- Keeps a robot's wrist wires from chafing in a steel hollow shaft that turns ±200° about them.
- Datum: floor of the rear end bush's socket. The front bush's socket floor is 468 mm away.
- Each socket is 37.7 mm across and 6 mm deep; beyond it the bush's bore is 35 mm.
- Between the bushes the shaft's bore is 38.1 mm.
- The wires are loose, unsheathed and twist with every move, three shifts a day.
- 5 to 50 °C; no grease may be needed.
- 400 shafts a year.

The wires rub along the whole bore, so the surface must be smooth, slippery and dry. Acetal is all three, and tube can be extruded to this size to order, so the piece is only sawn to length and chamfered in the bore at both ends.

It is 37.8 mm outside, which grips lightly in the 37.7 mm sockets and still slides through the 38.1 mm shaft. The 35 mm bore matches the bushes, so the wires meet no step, only the gap that is left for growth and a shallow chamfer at the rear joint.

Length needs care, because acetal grows far more than steel. Over 466 mm and 30 K the difference is about 1.4 mm. I therefore cut the tube 2 mm shorter than the distance between the socket floors. It seats against the rear one and pushes further into the front one as it warms. At 20 °C, 4 mm of it are held there.

The gap in front of it is a groove 1.4 mm deep, 2 mm wide at 20 °C and 2.7 mm at 5 °C, and a thin wire can dip into it. A bore left as sawn would end there in a sharp edge, which would chafe the wire. The bore therefore has a 0.5 mm chamfer at both ends, free of burrs, which widens the groove's mouth by as much.

The model, in build123d:

```python
"""Roll liner. z runs forward along the shaft; the datum, the floor of the rear socket, is at z = -273."""

from collections import namedtuple
from math import acos, atan2, cos, degrees, dist, pi, radians, sin, tan
from build123d import *

def polar(radius, angle, about=(0, 0)):
    return about[0] + radius * cos(radians(angle)), about[1] + radius * sin(radians(angle))


def heading(a, b):
    return degrees(atan2(b[1] - a[1], b[0] - a[0]))


def corners(a, b, about=(0, 0)):
    return [(about[0] + i * a, about[1] + j * b) for i, j in ((1, 1), (-1, 1), (-1, -1), (1, -1))]


Turned = namedtuple("Turned", "start outside inside lead", defaults=((), 0.5))  # steps are (diameter, where it ends)


def tip(gear):
    return gear.module * (gear.teeth + 2)


LEAD_IN = 0.5
TAP_DRILL = {3: 2.5, 4: 3.3, 5: 4.2, 6: 5, 8: 6.8, 10: 8.5, 12: 10.2, 16: 14}
MARK_WIDTH, MARK_DEPTH = 1.6, 1.2  # each axis has a pair of sync marks, which stand in line at its zero
ROLL_ENDS = (-277, 199)
LINER, LINER_BORE, LINER_SEAT, LINER_SOCKET, LINER_GROWTH = 37.8, 35, (40, 10), 6, 2
LINER_START, LINER_END = ROLL_ENDS[0] + LINER_SEAT[1] - LINER_SOCKET, ROLL_ENDS[1] - LINER_SEAT[1] + LINER_SOCKET - LINER_GROWTH  # warm, it slides on in the front socket
ROLL_LINER = Turned(LINER_START, [(LINER, LINER_END)], [(LINER_BORE, LINER_END)], 0)
Z = Vector(0, 0, 1)
Bore = namedtuple("Bore", "mouth way steps cored lead", defaults=(0, LEAD_IN))  # steps: (diameter, depth), widest first
Mark = namedtuple("Mark", "start end way depth", defaults=(MARK_DEPTH,))


def outline(circles, inset=0):
    """The face inside a row of circles joined by tangents."""
    ring = [((x, y), r - inset) for x, y, r in circles]
    if len(ring) == 1:
        return Face(Wire.make_circle(ring[0][1], Plane(origin=ring[0][0])))
    pairs = list(zip(ring, ring[1:] + ring[:1]))
    normals = [heading(a, b) - degrees(acos((r - s) / dist(a, b))) for (a, r), (b, s) in pairs]
    edges = []
    for k, ((a, r), (b, s)) in enumerate(pairs):
        before, after = normals[k - 1], normals[k]
        turn = (after - before) % 360 if r > 0 else -((before - after) % 360)
        if r:
            edges.append(Edge.make_three_point_arc(polar(r, before, a), polar(r, before + turn / 2, a), polar(r, after, a)))
        edges.append(Edge.make_line(polar(r, after, a), polar(s, after, b)))
    return Face(Wire(edges))


def prism(circles, start, end, inset=0, on=Plane.XY, mode=Mode.ADD):
    extrude(on.offset(start) * outline(circles, inset), end - start, dir=on.z_dir, mode=mode)


def sharp(points):
    return [(a, b, 0) for a, b in points]


def spun(points, at=Location(), mode=Mode.ADD):
    """Revolves (radius, z) points about z."""
    add(at * Solid.revolve(Face(Wire.make_polygon([(r, 0, z) for r, z in points])), 360, Axis.Z), mode=mode)


def contour(start, steps, lead, way):
    """(radius, z) along stepped diameters, with a lead-in on every edge that stands out; way is 1 outside and -1 inside."""
    points, z = [], start
    for k, (d, end) in enumerate(steps):
        rises = [way * (d - steps[j][0]) / 2 if 0 <= j < len(steps) else 3 * lead for j in (k - 1, k + 1)]
        first, last = (min(lead, rise / 2) if d and rise > 0.6 else 0 for rise in rises)
        points += [(d / 2 - way * first, z)] * bool(first) + [(d / 2, z + first), (d / 2, end - last)] + [(d / 2 - way * last, end)] * bool(last)
        z = end
    return points


def section_of(shape):
    """Outer and inner contour of a turned piece."""
    end, inside = shape.outside[-1][1], list(shape.inside)
    inside += [(0, end)] * (not inside or inside[-1][1] < end)
    return contour(shape.start, shape.outside, shape.lead, 1), contour(shape.start, inside, min(shape.lead, LEAD_IN), -1)


def turned(shape, turn=0):
    outer, inner = section_of(shape)
    spun(outer + inner[::-1], Rot(0, 0, turn))


def step_leads(bore):
    """The lead-in of each step; narrow ledges and shallow reliefs have none."""
    return [bore.lead * (not z or (wider - d > 4 * bore.lead and depth - z > 4)) for (wider, z), (d, depth) in zip([(0, 0), *bore.steps], bore.steps)]


def hole_section(cut):
    if isinstance(cut, Bore):
        points, z = [(0, -0.01)], 0
        for (d, depth), lead in zip(cut.steps, step_leads(cut)):
            points += [(d / 2 + lead, z or -0.01)] + [(d / 2, z + lead)] * bool(lead) + [(d / 2, depth)]
            z = depth
        return points + [(0, z)]
    r = TAP_DRILL[cut.d] / 2 if cut.thread else cut.d / 2
    mouth = [(cut.sink[0] / 2, 0), (cut.sink[0] / 2, cut.sink[1]), (cut.d / 2, cut.sink[1])] if cut.sink else [(cut.d / 2, 0)]
    return [(0, 0), *mouth, *[(cut.d / 2, cut.thread), (r, cut.thread)] * bool(cut.thread), (r, cut.depth), (0, cut.depth + r * tan(radians(31)))]


def machined(cuts):
    """Bores, holes and sync marks, from a piece's table."""
    for cut in cuts.values():
        if isinstance(cut, Mark):
            ends = [(x, 0, MARK_WIDTH / 2) for x in (0, dist(cut.start, cut.end))]
            prism(ends, -1, cut.depth, on=Plane(cut.start, x_dir=Vector(cut.end) - Vector(cut.start), z_dir=cut.way), mode=Mode.SUBTRACT)
            continue
        tool = Solid.revolve(Face(Wire.make_polygon([(r, 0, z) for r, z in hole_section(cut)])), 360, Axis.Z)
        add([Plane(mouth, z_dir=cut.way).location * tool for mouth in ([cut.mouth] if isinstance(cut, Bore) else cut.mouths)], mode=Mode.SUBTRACT)


def flank(module, teeth, play, count):
    """(radius, half angle of the tooth) from root to tip of a 20 degree involute; each gear gives half of the play."""
    pitch = module * teeth / 2
    base, root = pitch * cos(radians(20)), pitch - 1.25 * module
    involute = lambda r: tan(acos(base / r)) - acos(base / r)
    low = max(base, root)
    radii = [low + (pitch + module - low) * (k / (count - 1)) ** (1.6 if root < base else 1.1) for k in range(count)]
    points = [(r, degrees((pi * module - play) / (4 * pitch) + involute(pitch) - involute(r))) for r in radii]
    return [(root, points[0][1])] * (root < base) + points


def hobbed(gear):
    """Cuts the tooth gaps; a tooth stands on +x. A pinion's flank is two arcs, a wheel's one."""
    count, step, edges = 5 if gear.teeth < 30 else 3, 360 / gear.teeth, []
    side = flank(gear.module, gear.teeth, gear.play, count)
    side[-1], first = tuple(b + 0.02 * (b - a) for a, b in zip(*side[-2:])), len(side) - count
    for k in range(gear.teeth):
        up, down = ([polar(r, k * step + way * a) for r, a in side] for way in (-1, 1))
        for points in (up, down):
            edges += [Edge.make_three_point_arc(*points[j:j + 3]) for j in range(first, len(side) - 1, 2)] + [Edge.make_line(*points[:2])] * first
        edges += [Edge.make_line(up[-1], down[-1]), Edge.make_line(down[0], polar(side[0][0], (k + 1) * step - side[0][1]))]
    gaps = Face(Wire.make_circle(tip(gear) / 2 + 2), [Wire(edges)])
    extrude(Plane.XY.offset(gear.start) * gaps, gear.end - gear.start, dir=Z, mode=Mode.SUBTRACT)


def keyseat(d, z, key, s=1):
    """In a shaft, on +x or -x."""
    reach = (key.length - key.width) / 2
    prism([(0, z - reach, key.width / 2), (0, z + reach, key.width / 2)], s * (d / 2 - key.shaft_depth), s * (d / 2 + 1), on=Plane.YZ, mode=Mode.SUBTRACT)


def keyway(blank, key, s=1):
    """Through a hub, on +x or -x."""
    top = round(blank.inside[0][0]) / 2 + key.hub_depth
    prism(sharp(corners(top / 2, key.width / 2, (s * top / 2, 0))), blank.start, blank.outside[-1][1], mode=Mode.SUBTRACT)


shape = ROLL_LINER
cuts = None
gear = None
hub_key = None
keyseats = ()

with BuildPart() as piece:
    turned(shape, 90 * (len(keyseats) > 1))
    chamfer(piece.edges().filter_by(GeomType.CIRCLE).filter_by(lambda e: abs(e.radius - LINER_BORE / 2) < 0.01), LEAD_IN)  # the wires rub over both ends of the bore
    machined(cuts or {})
    for seat in keyseats:
        keyseat(*seat)
    if hub_key:
        keyway(shape, hub_key)
    if gear:
        hobbed(gear)

result = piece.part
```
